- One half of the front caster wheel of a robotic mower, split at the wheel's middle plane. Two make a wheel.
- Datum: the middle plane, on the axle's line.
- The axle is a 5.95 mm pin, 35 mm above the ground. The fork's crown passes 37 mm above the pin.
- Beside the axle, the fork's inner face is 25.8 mm from the datum.
- A bought bush sits in each half: 6 mm bore, 8 mm outside, 5 mm long under a flange 12 mm wide and 1 mm thick.
- Load on the whole wheel: 78 N against a root.
- It rolls on turf and turns on the spot without cutting it; mud and wet clippings.
- 60,000 halves a year.

Turf wants a wide wheel with no sharp edge. The half is 35 mm in radius and 22 mm wide, and its shoulder rounds off at 13 mm, so the finished wheel is a barrel 44 mm wide that can pivot without digging in.

A solid wheel of that size would cool slowly and sink. Splitting it lets each half be a shell with 2.5 mm walls, drawn straight off its core. PP is tough, light, and sheds wet clippings.

The two halves are the same moulding. One peg and one socket, each 21 mm from the axle on opposite sides, fit their partners when a half is turned to face another. The seam is then welded by ultrasound, to keep mud out. Rims that met flat would have nothing to start the melt, and the weld would be patchy. So the rim has a pointed ridge 0.5 mm high and 1 mm wide at the foot, round the half circle on the peg's side only, and each ridge meets the bare half of the other rim. Spread over the rim's 2.7 mm, it melts to a film of 0.5 × 1 / 2 / 2.7 = 0.09 mm.

The hub runs out to 24.6 mm; with the bush's flange and half of the weld's film, that leaves about 0.15 mm to the fork. The bush is pressed into a 7.92 mm seat, whose outer 2 mm flare to lead it in. The bush's own end tapers over 0.8 mm, so of the other 3 mm only 2.2 mm carry it, at 39 / (8 × 2.2) = 2.2 MPa, which is little for PP. Four shallow rings mark the flank.

The part in build123d (millimetres):

```python
"""Caster half."""

import math
from build123d import *

CASTER_R = 35
SKIN = 2.5
SIDES = (1, -1)
CASTER_W = 22
FORK_X = (26, 30)
AXLE_BUSH = (6, 8, 6, 12)
CASTER_HUB = FORK_X[0] - 1.4
WELD_RIDGE = (0.5, 1)  # height, and width at the foot


def tan(degrees):
    return math.tan(math.radians(degrees))


def outline(corners, z=0, grow=0, least=0.3):
    """A closed wire through corners (x, y, radius) at height z, moved outward by grow; no radius shrinks below least."""
    spots = [Vector(c[0], c[1], z) for c in corners]
    sense = math.copysign(1, sum(a.cross(b).Z for a, b in zip(spots, spots[1:] + spots[:1])))
    turns = []
    for k, here in enumerate(spots):
        come, go = (here - spots[k - 1]).normalized(), (spots[(k + 1) % len(spots)] - here).normalized()
        angle = math.atan2(come.cross(go).Z, come.dot(go))
        here += Vector((come + go).Y, -(come + go).X) * (sense * grow / (1 + come.dot(go)))
        r = corners[k][2] if len(corners[k]) > 2 else 0
        r = r and max(r + grow * sense * math.copysign(1, angle), least)
        cut = r * abs(math.tan(angle / 2))
        turns.append((here - come * cut, r and here + (go - come).normalized() * (r / math.cos(angle / 2) - r), here + go * cut))
    edges = []
    for (a, middle, b), (onward, _, _) in zip(turns, turns[1:] + turns[:1]):
        edges += [Edge.make_three_point_arc(a, middle, b)] if (a - b).length > 1e-6 else []
        edges.append(Edge.make_line(b, onward))
    return Wire(edges)


def turned(profile, at=(0, 0), plane=Plane.XY):
    """A profile of (radius, z, corner radius) revolved about z through at."""
    return plane * (Pos(*at) * Solid.revolve(Face(Plane.XZ * outline(profile)), 360, Axis.Z))


def post(at, d, z0, z1, draft=1, plane=Plane.XY):
    """A pin or boss of diameter d at z0 that narrows toward z1."""
    return turned([(0, z0), (d / 2, z0), (d / 2 - abs(z1 - z0) * tan(draft), z1), (0, z1)], at, plane)


def caster_form(sink=0):
    r, w = CASTER_R - sink, CASTER_W - sink
    return turned([(0, -sink), (r, -sink), (r - 1.2, w - 3.5, 13 - sink), (12, w), (0, w)])


seat, floor = AXLE_BUSH[1] / 2 - 0.04, CASTER_HUB - AXLE_BUSH[2]
rim, (high, wide) = CASTER_R - SKIN / 2, WELD_RIDGE
with BuildPart() as half:
    add(caster_form())
    add([caster_form(SKIN), *(turned([(ring - 0.6, z), (ring + 0.6, z - 0.2), (ring + 0.7, 24), (ring - 0.7, 24)]) for ring, z in ((13.5, 21.2), (16.5, 20.7), (19.5, 20.2), (22.5, 19.7)))], mode=Mode.SUBTRACT)
    add(post((0, 0), 12.6, CASTER_HUB, 0, 0.6))
    add([*(post((0, side * 21), 4.4, 0, 18.3, -0.6) for side in SIDES), post((0, 21), 2, 0, -2.5, 2)])  # a peg and its socket locate the other half
    add(Solid.revolve(Face(Plane.XZ * outline([(rim, -high), (rim + wide, high), (rim - wide, high)])), 180, Axis.Z))  # starts the weld, on the peg's side only; it is rooted in the rim
    add([turned([(0, -1), (3.4, -1), (3.6, floor), (seat, floor), (seat, CASTER_HUB - 2), (seat + 0.2, CASTER_HUB), (0, CASTER_HUB)]), post((0, -21), 2.2, -1, 3.5)], mode=Mode.SUBTRACT)

result = half.part
```
